- 20 needed a year, for small tracked robots working in dry dust.
- The part is the free-running wheel at the undriven end of a rubber track.
- Datum: the belt's mid-plane, outboard positive, in mm.
- It turns on a fixed steel shoulder, 5 in diameter, from -4.7 to +3.3. The axle's end face closes the inboard end. A screw head 9 across and 4 high closes the outboard end.
- The belt is 14.6 wide. Its inner face runs at 35 diameter, with 12 teeth a turn.
- A lip along each edge of the belt stands 1.6 inward from that face. Between the lips, 9.4 of the face is flat.
- The belt's teeth stand in two rows, half a pitch apart, with a 1.6 gap between. They are 3 high, 5.2 wide at the base and 3.2 at the tip.
- The wheel must hold the belt sideways.
- Worst load: 54 N radially, when the track jams. Normal speed: 60 rpm.

At 60 rpm a plain bearing is enough. The bore's two 0.4 mm chamfers leave 6.8 mm of the hub to bear. Under 54 N the hub's pressure is 54 / (5 x 6.8) = 1.6 MPa, low for PA12 on steel, so I need neither bush nor ball bearing.

The hub is 7.6 mm long on the 8 mm shoulder. That leaves 0.4 mm of end play, and the tightened screw can't clamp the wheel. The hub sits 0.7 mm inboard of the belt's middle, because the shoulder does.

Powder printing forms the two staggered tooth rows and the 1.2 mm guide disc between them without supports. It doesn't leave a good running bore, so the bore is drilled and reamed to 5.1 mm afterwards, with both mouths chamfered.

A 2.4 mm web joins hub and rim. Recesses 21.6 mm across on both sides save material and let the axle's end and most of the screw head sit inside the wheel.

CAD program (build123d, mm):

```python
"""Idler sprocket. Runs on the shoulder bolt, in a reamed bore."""

import math
from build123d import *

LEAD_IN = 0.4
WIDTH = 106
BELT_W = 14.6
TEETH = 12
SPROCKET_D, SPROCKET_W, BAND_W, RECESS_D = 35, 13.4, 8.2, 21.6
RING_D, ROOT_D, TOOTH_W, TOOTH_R, TOOTH_BEVEL, DISC_T = 25.4, 28.4, 3.4, 1, 1.5, 1.2
TRACK_X = (WIDTH - BELT_W) / 2
AXLE_L = 82
SHOULDER_L = 8
HUB_D, HUB_BORE, END_PLAY, IDLER_WEB = 10, 5.1, 0.4, 2.4
SHOULDER_X = AXLE_L / 2
HUB_Z = SHOULDER_X + SHOULDER_L / 2 - TRACK_X


def turned(*profile):
    """A solid of revolution about z, from (radius, z) corners."""
    with BuildPart() as part:
        with BuildSketch(Plane.XZ) as section:
            Polygon(*profile, align=None)
        revolve(section.sketch, Axis.Z)
    return part.part


def sprocket_rim():
    """Two staggered rows of teeth beside a guide disc; z points outboard."""
    tip = SPROCKET_D / 2
    with BuildPart() as part:
        for way, phase in ((1, 0), (-1, 180 / TEETH)):
            with BuildSketch():
                Circle(ROOT_D / 2)
                with PolarLocations(tip - TOOTH_W, TEETH, phase):
                    RectangleRounded(2 * TOOTH_W, TOOTH_W, TOOTH_R)
            extrude(amount=way * BAND_W / 2)
        add(turned((0, -BAND_W / 2), (tip - TOOTH_BEVEL, -BAND_W / 2), (tip + TOOTH_R, 0), (tip - TOOTH_BEVEL, BAND_W / 2), (0, BAND_W / 2)),
            mode=Mode.INTERSECT)  # bevelled ends
        Cylinder(tip, DISC_T)
        Cylinder(RING_D / 2, SPROCKET_W)
    return part.part


with BuildPart() as part:
    add(sprocket_rim())
    Cylinder(RECESS_D / 2, SPROCKET_W, mode=Mode.SUBTRACT)
    Cylinder(RECESS_D / 2, IDLER_WEB)
    with Locations((0, 0, HUB_Z)):
        Cylinder(HUB_D / 2, SHOULDER_L - END_PLAY)
    Hole(HUB_BORE / 2)
    chamfer(part.edges().filter_by(GeomType.CIRCLE).filter_by(lambda edge: math.isclose(edge.radius, HUB_BORE / 2)), LEAD_IN)

result = part.part
```
